A burette piston is a soft PTFE cup that slides in a 21 mm glass bore. The piece wanted here fills the cup, backs it and ties it to the piston rod. Heights are from its underside.

- Cup: 17 mm bore, crown's inner face at 20.5 mm. An internal groove of 17.7 mm lies at 3.5 to 4.6 mm and runs out to the bore at 6.6 mm. The skirt is 20.6 mm outside.
- The cup's two sealing lips, near 13 and 18 mm, must be pressed outward by O-rings of 14 x 2.
- Piston rod: M6, reaching 11 mm in, with an 8 mm shoulder against the underside.
- Push up to 400 N when the drive stalls; pull up to 115 N while filling. If the piston has stuck, the drive can pull with 400 N; the cup may then be lost.
- Assembled by hand, without trapped air.
- 1,500 a year, in contact with titrant vapour.

The core is of PPSU, which is stiff enough to back PTFE and turns cleanly from bar. The rod's shoulder bears on about 22 mm², so 400 N gives 18 MPa, which PPSU carries. Acetal would carry it too, but doesn't stand the vapour of every titrant: strong acids and oxidisers such as iodine attack it. PPSU stands these at the strength of titrants, and the valve plug in the titrant is made of it too. Ketones and chlorinated solvents crack PPSU, but that plug already rules out titrants made with them.

The shank is 16.7 mm, a loose fit in the cup. A barb of 17.6 mm snaps into the cup's groove and stands 0.3 mm a side over its bore. In the glass the skirt has only 0.2 mm a side to open, so the cup stays on in normal filling. The barb's upper flank is a 2 mm ramp for assembly.

Two grooves with 14 mm floors leave 1.5 mm for the 2 mm cord. That 25 % squeeze presses the lips outward. The grooves are 2.65 mm wide, which gives the rubber room to spread.

The flat top carries the crown. A 5 mm hole runs right through, so air escapes as the cup goes on, and its lower 12.5 mm are tapped M6.

The part in FreeCAD (millimetres):

```python
"""Piston core, turned from PPSU, which stands the titrant's vapour. Its flat top bears the crown. It is drilled through, which lets the air out of the jacket."""

import FreeCAD as App
import Part
from FreeCAD import Vector

LEAD_IN = 0.4
PISTON_H = 22
PISTON_CROWN = 1.5
PISTON_RINGS = (13, 18)
CORE_BORE, BARB_D, BARB_Z, BARB_RAMP = 17, 17.6, (3.5, 4.6), 2  # the PTFE piston is a jacket; its skirt is stretched over a barb on the core and sized back in a sleeve
PISTON_RING, PISTON_RING_GROOVE = (14, 2), 2.65  # (bore, cord); squeezed 25 %, two of them press its lips against the glass
FAR = 400


def around(middle, size):
    return (middle - size / 2, middle + size / 2)


def turned(points):
    """A profile of (diameter, z) revolved about Z."""
    corners = [Vector(d / 2, 0, z) for d, z in points]
    profile = Part.Face(Part.makePolygon(corners + corners[:1]))
    return profile.revolve(Vector(0, 0, 0), Vector(0, 0, 1), 360)


def ring_groove(d, zs):
    """A groove down to d in a round piece."""
    return turned([(d, zs[0]), (FAR, zs[0]), (FAR, zs[1]), (d, zs[1])])


TAP_DRILL = {3: 2.5, 4: 3.3, 6: 5, 8: 6.8}


def solid_of(profile):
    return turned([(0, profile[0][1]), *profile, (0, profile[-1][1])])


PISTON_TAP = 12.5
CORE_L = PISTON_H - PISTON_CROWN
CORE_SHANK_D = CORE_BORE - 0.3
CORE_PROFILE = [(BARB_D, 0), (BARB_D, BARB_Z[1]), (CORE_SHANK_D, BARB_Z[1] + BARB_RAMP), (CORE_SHANK_D, CORE_L - LEAD_IN), (CORE_SHANK_D - 2 * LEAD_IN, CORE_L)]

core = solid_of(CORE_PROFILE)
core = core.cut(ring_groove(CORE_SHANK_D, (0, BARB_Z[0])))
for z in PISTON_RINGS:
    core = core.cut(ring_groove(PISTON_RING[0], around(z, PISTON_RING_GROOVE)))
core = core.cut(Part.makeCylinder(6 / 2, PISTON_TAP))
core = core.cut(Part.makeCylinder(TAP_DRILL[6] / 2, CORE_L))

result = core.removeSplitter()
Part.show(result)
```
